This member closes one end of a carrier's welded frame. It brings the load from the lifting jacks out to the castors and holds the guides of the lifting deck. We need 120 a year.

Measured from its centre, x along the beam:
- Two main beams, 200 mm deep, butt against its inner face at x ±590, flush above and below.
- Castors push up from below at x ±660, with 18 kN on one of them in the worst case. A jack pushes down with 9 kN at x ±400.
- Two upright guide sleeves, 60 mm outside, pass right through at x ±330 and are welded in above and below.
- Closing plates for the lifting points meet its ends at x ±760.
- Posts for two lids screw into the top with M6 at x ±590 and ±730. Two cover sheets meet over the middle, with an M6 screw 20 mm to each side of the centre line.
- Width up to 110 mm.

The depth has to match the main beams, so 200 × 100 × 6 tube in S355 suits, sawn to 1,520 mm.

The sleeves decide whether it is strong enough. Their holes are 60.3 mm, 0.3 mm over the sleeve, and leave only 40 mm of each 100 mm flange. Bending there is 18 kN × 0.33 m − 9 kN × 0.07 m = 5.3 kN m. With about 102 cm³ of section modulus left, that is 52 MPa, before counting the welded sleeve.

A 100 mm width leaves 20 mm on each side of a sleeve. The tube's corner radius takes 12 mm of that, so 8 mm is flat, enough for a 5 mm fillet weld. The six M6 holes go through the top wall only, where 6 mm of steel holds six threads; they are tapped in the welded frame. Two 5 mm vents at x ±660 let the closed tube breathe once screws fill the other holes.

The model, in CadQuery:

```python
"""End beam."""

import cadquery as cq

VENT = 5  # lets the air out of a tube that is welded shut
POD_Y = 660
LID_POST_Y = 70
END_SCREW_X = 20
BEAM_WIDTH, BEAM_DEPTH, BEAM_WALL = 100, 200, 6  # EN 10219 tube
END_BEAM_HALF = 760
WELD_GAP = 0.3
COLUMN_Y = 330
COLUMN_SLEEVE_D = 60


def both(half):
    return -half, half


def tube(width, depth, wall, length):
    """Cold-formed rectangular tube along x."""
    outer = cq.Workplane("XY").box(length, width, depth).edges("|X").fillet(2 * wall)
    inner = cq.Workplane("XY").box(length, width - 2 * wall, depth - 2 * wall).edges("|X").fillet(wall)
    return outer.cut(inner)


END_BEAM_VENTS = [(x, 0) for x in both(POD_Y)]
END_BEAM_SCREWS = [*[(0, y) for y in both(END_SCREW_X)], *[(pod + x, 0) for pod in both(POD_Y) for x in both(LID_POST_Y)]]

beam = (
    tube(BEAM_WIDTH, BEAM_DEPTH, BEAM_WALL, 2 * END_BEAM_HALF)
    .copyWorkplane(cq.Workplane("XY", origin=(0, 0, BEAM_DEPTH / 2)))
    .pushPoints([(x, 0) for x in both(COLUMN_Y)])
    .hole(COLUMN_SLEEVE_D + WELD_GAP)
    .pushPoints(END_BEAM_SCREWS)
    .hole(6, BEAM_DEPTH / 2)
    .pushPoints(END_BEAM_VENTS)
    .hole(VENT, BEAM_DEPTH / 2)
)

result = beam
```
